- Joins a robot's shoulder to its elbow, whose axes lie 411 mm apart.
- Datum: the shoulder axis, z along the arm.
- Each joint housing offers a 100 mm bore, 13 mm deep, which narrows to 99 mm over its innermost 3 mm, where the O-ring seals. The arm's end faces seat in them at z = 63 and z = 348. Each bore has ten holes for M4 screws and two for M3, 6.5 mm in from the seat, and a slot for a 3 mm dowel. Both joints are splash-tight with 1.5 mm O-rings.
- Round the bores the housings are 111 mm across outside. A 2 mm plastic band, held by the M3 screws, covers the M4 screws there and makes it 115 mm.
- Two elbow fittings for air, thread M10×1 and 15 mm long, stand side by side 15 mm apart in the arm's back, 120 to 150 mm up.
- Wires and two looped 4 mm hoses lie inside.
- A clamp grips a round stretch at mid-length.
- Loads: 125 N m bending and about 20 N m twist (estimates).
- Steam, splashes.
- 400 a year.

I cast it in A356 with a straight-through core. At this number a sand pattern is enough, and both spigots are then turned, drilled and tapped.

The spigots are 99.94 mm across with a 6 mm wall, which gives the M4 screws their thread, and each has an O-ring groove inboard of the screws, in a nose 98.88 mm across. The body meets the housings' bands at 115 mm and narrows to a straight 86 mm waist, where the clamp sits. The wall there is 4.5 mm: 125,000 N mm over 22,300 mm³ is 5.6 MPa. Toward the flares it thins to about 3.8 mm, near z = 142 and z = 269, where the same moment over 19,900 mm³ gives 6.3 MPa.

A curved wall of about 3.9 mm is a poor seat for air fittings. At z = 135 the core leaves a flat pad inside, and a flat is milled outside, so the two M10×1 threads stand in 6 mm of metal. Even at three times the 6.3 MPa of the thin wall beside them, their edges see only about 19 MPa.

The core stays wide, 77 mm at the waist, which gives the hoses room for their loop.

The model, in CadQuery:

```python
"""Upper arm."""

from math import radians, tan
import cadquery as cq

UPPER_ARM = 411
SPIGOT_SLIP = 0.03
PRESS = 0.01
LEAD = 0.5
LINK_ANGLES = [a for a in range(0, 360, 30) if a % 180 != 90]  # radial screws under each band
BAND_ANGLES = (90, 270)
DOWEL_ANGLE = 15
DOWEL = (3, 6)
DOWEL_SUNK = 4
GROOVE_WIDTH = 2
GROOVE_DEPTH = 1.2
GROOVE_Z = -3.2
SEAL_STEP = 0.5
NOSE = 4.2


class Large:
    """The joint at each end of the arm: J2 is the shoulder, J3 the elbow."""
    ring_r, wall, neck = 57.5, 4.5, 63
    band = 14
    spigot_r, rim_r, link_screw, screw_row = 50, 44, (4, 12), 6.5


ARM_WAIST_R = 43
ARM_ROWS = [(Large.ring_r, Large.neck + Large.band), (50, 99), (45, 124), (ARM_WAIST_R, 165)]  # radius, height over J2
ARM_AIR, ARM_PAD = (135, 41), (35, 20, 8)  # height and seat of the two air outlets in the arm's back; the pad inside: face, length, ramps
UNION_THREAD = (10, 1)
UNION_PITCH = 15
UNION_SEAT = 16
UNION_REACH = 15


def turned(*points):
    """A solid turned about z from (radius, z) points."""
    return cq.Workplane("XZ").polyline(points).close().revolve(360, (0, 0), (0, 1))


def reamed(j, d, depth, tip=118):
    """A blind hole that grips a dowel."""
    r, core = d / 2 - PRESS, d / 2 - 0.1
    end = -depth - 0.5 - core / tan(radians(tip / 2))
    return (
        cq.Workplane("XZ", origin=(j.spigot_r, 0, -j.screw_row))
        .polyline([(1, 0), (1, r), (-depth, r), (-depth, core), (-depth - 0.5, core), (end, 0)])
        .close()
        .revolve(360, (0, 0), (1, 0))
    )


def spigot(j, length):
    r, nose = j.spigot_r - SPIGOT_SLIP, j.spigot_r - SEAL_STEP - 2 * SPIGOT_SLIP
    floor, top = j.spigot_r - SEAL_STEP - GROOVE_DEPTH, GROOVE_Z + GROOVE_WIDTH
    body = turned(
        (j.rim_r, 0), (nose - LEAD, 0), (nose, -LEAD),
        (nose, top), (floor, top), (floor, GROOVE_Z), (nose, GROOVE_Z),
        (nose, LEAD - NOSE), (r, -NOSE), (r, -length), (j.rim_r, -length),
    )
    for d, angles in ((j.link_screw[0], LINK_ANGLES), (3, BAND_ANGLES)):
        hole = (
            cq.Workplane("YZ", origin=(j.rim_r - 1, 0, -j.screw_row))
            .circle(d / 2)
            .extrude(j.spigot_r - j.rim_r + 2)
        )
        for a in angles:
            body = body.cut(hole.rotate((0, 0, 0), (0, 0, 1), a))
    return body.cut(reamed(j, DOWEL[0], DOWEL_SUNK).rotate((0, 0, 0), (0, 0, 1), DOWEL_ANGLE))


def waisted(rows):
    """A body along the upper arm that flares alike toward both ends."""
    (end_r, end), (waist_r, waist) = rows[0], rows[-1]
    lean = (rows[1][0] - end_r) * 1.2, rows[1][1] - end
    middle = UPPER_ARM / 2
    return (
        cq.Workplane("XZ")
        .moveTo(0, end)
        .lineTo(end_r, end)
        .spline(rows[1:], tangents=[lean, (0, 1)], includeCurrent=True)
        .lineTo(waist_r, middle)
        .lineTo(0, middle)
        .close()
        .revolve(360, (0, 0), (0, 1))
        .mirror("XY", (0, 0, middle), union=True)
    )


def upper_arm_room():
    rows = [(Large.rim_r, Large.neck), (Large.rim_r, ARM_ROWS[1][1] + 4), *[(r - Large.wall, z) for r, z in ARM_ROWS[2:]]]
    (face, long, ramp), height = ARM_PAD, ARM_AIR[0]
    room = turned((0, rows[0][1]), *rows, *[(r, UPPER_ARM - z) for r, z in rows[::-1]], (0, UPPER_ARM - rows[0][1]))
    pad = (
        cq.Workplane("YZ")
        .polyline([
            (Large.rim_r, height - long / 2 - ramp),
            (Large.rim_r, height + long / 2 + ramp),
            (face, height + long / 2),
            (face, height - long / 2),
        ])
        .close()
        .extrude(Large.rim_r, both=True)
    )
    return room.cut(pad)


def air_ports():
    height, seat = ARM_AIR
    plane = cq.Plane(origin=(0, seat, height), xDir=(1, 0, 0), normal=(0, 1, 0))
    flat = cq.Workplane(plane).slot2D(UNION_PITCH + UNION_SEAT, UNION_SEAT).extrude(10)
    threads = (
        cq.Workplane(plane)
        .pushPoints([(-UNION_PITCH / 2, 0), (UNION_PITCH / 2, 0)])
        .circle(UNION_THREAD[0] / 2)
        .extrude(-UNION_REACH)
    )
    return flat.union(threads)


end = spigot(Large, Large.band)

result = (
    waisted(ARM_ROWS)
    .cut(upper_arm_room())
    .union(end.rotate((0, 0, 0), (1, 0, 0), 180).translate((0, 0, Large.neck)))
    .union(end.translate((0, 0, UPPER_ARM - Large.neck)))
    .cut(air_ports())
)
```
